A swing bolt with a hand knob closes a torch clamp by pulling down on this bar. Design the bar, from these facts; the origin is the middle of its axis, with x along it, z up and the operator at −y.

- The 6 mm bolt stands upright at x = 0, y = 0, and swings in and out from the front.
- The knob's hub is 18 mm across, with a 9 mm brass insert in its middle that must not take the load. A tightened bolt must not slip out forward.
- The pull is 1.75 kN at most.
- The bar joins two plates, 4.76 mm thick, with inner faces at x = ±30.25. Each has a pocket 8.04 mm wide, 6.04 mm high and 3 mm deep, and a 4.5 mm through hole for an M4 × 10 screw.
- With the clamp empty, the bar comes to rest on a parallel 12 mm bar whose axis is 12.1 mm below.
- Mass counts, as it rides on a robot. 400 a year.

An open slot for the bolt would cut a 12 mm bar nearly through, so the bar swells to 25 mm in the middle. Turning gives that shape directly. Behind the 6.6 mm slot about 9 mm of metal remains, with a section modulus near 190 mm³. The pull makes 1750 × 65.3 / 4 = 28.6 N m, or 150 MPa. 6061-T6, yielding near 275 MPa, is enough and saves weight over steel.

Flats are milled on top, in front and below. The lower one, 6.1 mm from the axis, rests on the parallel bar. The slot's mouth is rounded to lead the bolt in.

A round seat, 20 mm across and 1 mm deep, holds the knob's hub; its shoulders beside the slot catch the hub if it creeps forward. The seat's middle is 0.3 mm deeper over 12 mm, so the brass insert never touches. Flatted tenons fix the bar's angle in the plates, and M4 threads in its ends take the screws.

The part in CadQuery (millimetres):

```python
"""Latch bar."""

import math

import cadquery as cq

LEAD_IN = 0.4
PLATE_T = 4.76
SPAN = 60.5  # between the side plates
OUTER_X = SPAN / 2 + PLATE_T
BAR_D = 12
EYE_R = BAR_D / 2
TENON_D, TENON_FLATS, TENON_L = 8, 6, 2.8  # the flats clock the bar in its plates
BAR_CHAMFER = 0.3
END_THREAD, END_PITCH = 4, 0.7
END_SCREW_L = 10
END_CORE = END_THREAD - END_PITCH
TAP_LEAD = 2.5 * END_PITCH  # of a form C tap
THREAD_SPARE, DRILL_SPARE = 1.25, 1.5  # full thread past the screw's tip, and hole past the tap
DRILL_POINT = 0.3  # of the drill's diameter, at 118 degrees
SWELL_X, SWELL_BLEND = 26, 33
SWELL_D = 25
LATCH_TOP, LATCH_UNDER, LATCH_FRONT, LATCH_CHAMFER = 6.5, 6.1, 8.5, 2.5  # flats, from the axis
SEAT_D, SEAT_DEPTH = 20, 1
SEAT_RELIEF_D, SEAT_RELIEF = 12, 0.3  # only the rim of the knob's hub bears, never its brass insert
SLOT_W, SLOT_MOUTH_R = 6.6, 2
TAPPED = END_SCREW_L + THREAD_SPARE + TAP_LEAD
FIXED_ENDS = (SPAN / 2, SPAN / 2 + TENON_L, TENON_D, TAPPED - PLATE_T + TENON_L)


def swell_crest():
    """Where the crest runs into the hollow arcs on both sides, as x and radius."""
    rise = (SWELL_D - BAR_D) / 2
    crest_r = (SWELL_X**2 + rise**2) / (2 * rise) - SWELL_BLEND
    share = crest_r / (crest_r + SWELL_BLEND)
    return SWELL_X * share, SWELL_D / 2 - rise * share


def bar_profile(shoulder, end, diameter, tapped):
    """Half section of the bar with its swell, with a tenon and a tapped hole at each end."""
    journal, thread, core = diameter / 2, END_THREAD / 2, END_CORE / 2
    floor = end - tapped - DRILL_SPARE
    side = [
        (floor - DRILL_POINT * END_CORE, 0),
        (floor, core),
        (end - tapped, core),
        (end - tapped, thread),
        (end, thread),
        (end, journal - BAR_CHAMFER),
        (end - BAR_CHAMFER, journal),
        (shoulder, journal),
        (shoulder, BAR_D / 2),
    ]
    x, r = swell_crest()
    return (
        cq.Workplane("XY")
        .polyline([(-px, pr) for px, pr in side])
        .lineTo(-SWELL_X, EYE_R)
        .tangentArcPoint((-x, r), relative=False)
        .threePointArc((0, SWELL_D / 2), (x, r))
        .tangentArcPoint((SWELL_X, EYE_R), relative=False)
        .polyline(side[::-1], includeCurrent=True)
        .close()
    )


def tenon_flats():
    """What is milled off above and below both tenons, seen along Y."""
    return (
        cq.Workplane("XZ")
        .rarray(SPAN + PLATE_T, TENON_FLATS + EYE_R, 2, 2)
        .rect(PLATE_T, EYE_R)
    )


def slot_outline():
    """The bolt's slot, open to the front, with a rounded mouth."""
    half, flare = SLOT_W / 2, SLOT_W / 2 + SLOT_MOUTH_R
    mid = SLOT_MOUTH_R * (1 - math.sqrt(0.5))
    return (
        cq.Workplane("XY")
        .moveTo(-flare, -LATCH_FRONT)
        .threePointArc((-half - mid, mid - LATCH_FRONT), (-half, SLOT_MOUTH_R - LATCH_FRONT))
        .lineTo(-half, 0)
        .threePointArc((0, half), (half, 0))
        .lineTo(half, SLOT_MOUTH_R - LATCH_FRONT)
        .threePointArc((half + mid, mid - LATCH_FRONT), (flare, -LATCH_FRONT))
        .lineTo(flare, -SWELL_D)
        .lineTo(-flare, -SWELL_D)
        .close()
    )


bar = bar_profile(*FIXED_ENDS).revolve(360, (0, 0, 0), (1, 0, 0))

# flats on top, below and in front, with two chamfers
flats = (
    cq.Workplane("XY")
    .box(2 * OUTER_X, SWELL_D, LATCH_UNDER + LATCH_TOP, centered=(True, False, False))
    .translate((0, -LATCH_FRONT, -LATCH_UNDER))
    .edges("|X and <Y")
    .chamfer(LATCH_CHAMFER)
)
bar = (
    bar.intersect(flats)
    .cut(tenon_flats().extrude(BAR_D, both=True))
    .cut(slot_outline().extrude(BAR_D, both=True))
)

# the seat keeps the knob from slipping out of the slot
seat = (
    cq.Workplane("XZ", origin=(0, 0, LATCH_TOP))
    .polyline(
        [
            (0, 0),
            (SEAT_D / 2 + LEAD_IN, 0),
            (SEAT_D / 2, -LEAD_IN),
            (SEAT_D / 2, -SEAT_DEPTH),
            (SEAT_RELIEF_D / 2, -SEAT_DEPTH),
            (SEAT_RELIEF_D / 2, -SEAT_DEPTH - SEAT_RELIEF),
            (0, -SEAT_DEPTH - SEAT_RELIEF),
        ]
    )
    .close()
    .revolve(360, (0, 0, 0), (0, 1, 0))
)

result = bar.cut(seat)
```
